A block is needed that holds the swivelling shaft of a leg joint on a motion platform, 360 a year, for indoor use. Measured back from the eye at the shaft's end, three bearings of 15 × 28 × 7 mm with a 15 mm spacer before the last fill the length from 27 to 63 mm, an 18 mm neck leads forward from them, and a cover on the rear, held by four M3 screws on a 26 mm square, presses on the outer rings. The block sits on a flat seat 21 mm below the shaft's axis, which offers M5 threads 30 and 60 mm behind the eye and 4 mm dowels at 45 mm, all 24 mm to either side; the leg pulls or pushes at the eye with up to 1,800 N, square to the shaft or slanting to about 40° from it.

Three bearings that share a preload need one straight seat, so a single 28 mm bore runs in from the rear, 38 mm deep, and ends at a 2 mm lip that stops the front ring. Beyond it a 19 mm hole leaves 0.5 mm round the neck, a narrow gap against dust.

The block is milled from solid 6061 in three set-ups. It is 40 mm long, from 25 to 65 mm behind the eye, and 34 mm wide, which leaves 3 mm of wall beside the bearings and room for the cover's threads in the corners.

The flange is 60 mm wide and 6 mm thick. The worst pull for the screws is square to the seat and tips the block about its rear edge: 1,800 × 65 / 35 = 3,340 N on the two front screws. Each bends the flange over 7 mm; on a 20 mm width that is 1,670 × 7 / 120 = 97 MPa, well under the alloy's yield. The dowels, not the screws, place the block.

The part in OpenSCAD (millimetres):

```openscad
// Joint block.

$fn = 96;

LEAD_IN = 0.5;
EDGE = 0.3;
PITCH = [[3, 0.5], [4, 0.7], [5, 0.8], [6, 1], [8, 1.25]];
CLEAR = [[3, 3.4], [4, 4.5], [5, 5.5], [6, 6.6], [8, 9]];
DRILL_POINT = 140;
EYE_ABOVE = 21;  // from the seat to the eye
DOWEL_D = 4;
BLOCK_FRONT = -25;
BLOCK_L = 40;
BLOCK_W = 34;
BLOCK_REAR = BLOCK_FRONT - BLOCK_L;
FLANGE_W = 60;
FLANGE_T = 6;
BLOCK_SCREW_X = [-30, -60];
BLOCK_SCREW_Y = 24;
DOWEL_X = BLOCK_FRONT - BLOCK_L / 2;
LIP_T = 2;
LIP_D = 24.5;
LIP_RELIEF = 0.5;
GAP_SEAL_D = 19;
SWIVEL_BEARING = [15, 28, 7];
COVER_SCREW_AT = 13;
COVER_THREAD = 7;
eps = 0.01;

function point_length(d) = d / 2 / tan(DRILL_POINT / 2);

function drilled_depth(size, depth) = depth + 2 * lookup(size, PITCH);

// A hole along -z; steps are [diameter, depth] from the mouth inward.
module bore_out(steps) {
    last = steps[len(steps) - 1];
    rotate_extrude()
        polygon(concat(
            [[0, eps], [steps[0][0] / 2, eps]],
            [for (s = steps) [s[0] / 2, -s[1]]],
            last[0] > 0 ? [[0, -last[1]]] : []
        ));
}

// A hole through a wall of the given thickness.
module plain_hole(d, depth, mouth = EDGE) {
    bore_out([[d + 2 * mouth, 0], [d, mouth], [d, depth + eps]]);
}

module tapped_hole(size, depth, mouth = EDGE) {
    core = size - lookup(size, PITCH);
    bottom = drilled_depth(size, depth);
    bore_out([
        [size + 2 * mouth, 0], [size, mouth], [size, depth],
        [core, depth], [core, bottom], [0, bottom + point_length(core)]
    ]);
}

module beneath(x, y, z) {
    translate([x, y, z]) rotate([180, 0, 0]) children();
}

half = BLOCK_W / 2;

module end_profile() {
    translate([-FLANGE_W / 2, -EYE_ABOVE]) square([FLANGE_W, FLANGE_T]);
    polygon([
        [-half, -EYE_ABOVE], [half, -EYE_ABOVE],
        [half, half - LEAD_IN], [half - LEAD_IN, half],
        [-half + LEAD_IN, half], [-half, half - LEAD_IN]
    ]);
}

module block() {
    seat = SWIVEL_BEARING[1];
    deep = BLOCK_L - LIP_T;

    difference() {
        translate([BLOCK_REAR, 0, 0])
            rotate([90, 0, 90])
                linear_extrude(BLOCK_L) end_profile();

        translate([BLOCK_REAR, 0, 0]) rotate([0, -90, 0]) {
            bore_out([
                [seat + 2 * LEAD_IN, 0], [seat, LEAD_IN], [seat, deep],
                [LIP_D, deep], [LIP_D, deep + LIP_RELIEF],
                [GAP_SEAL_D, deep + LIP_RELIEF], [GAP_SEAL_D, BLOCK_L + eps]
            ]);
            for (i = [-1, 1], j = [-1, 1])
                translate([i * COVER_SCREW_AT, j * COVER_SCREW_AT, 0])
                    tapped_hole(3, COVER_THREAD);
        }

        for (side = [-1, 1]) {
            for (x = BLOCK_SCREW_X)
                beneath(x, side * BLOCK_SCREW_Y, -EYE_ABOVE)
                    plain_hole(lookup(5, CLEAR), FLANGE_T);
            beneath(DOWEL_X, side * BLOCK_SCREW_Y, -EYE_ABOVE)
                plain_hole(DOWEL_D, FLANGE_T);
        }
    }
}

block();
```
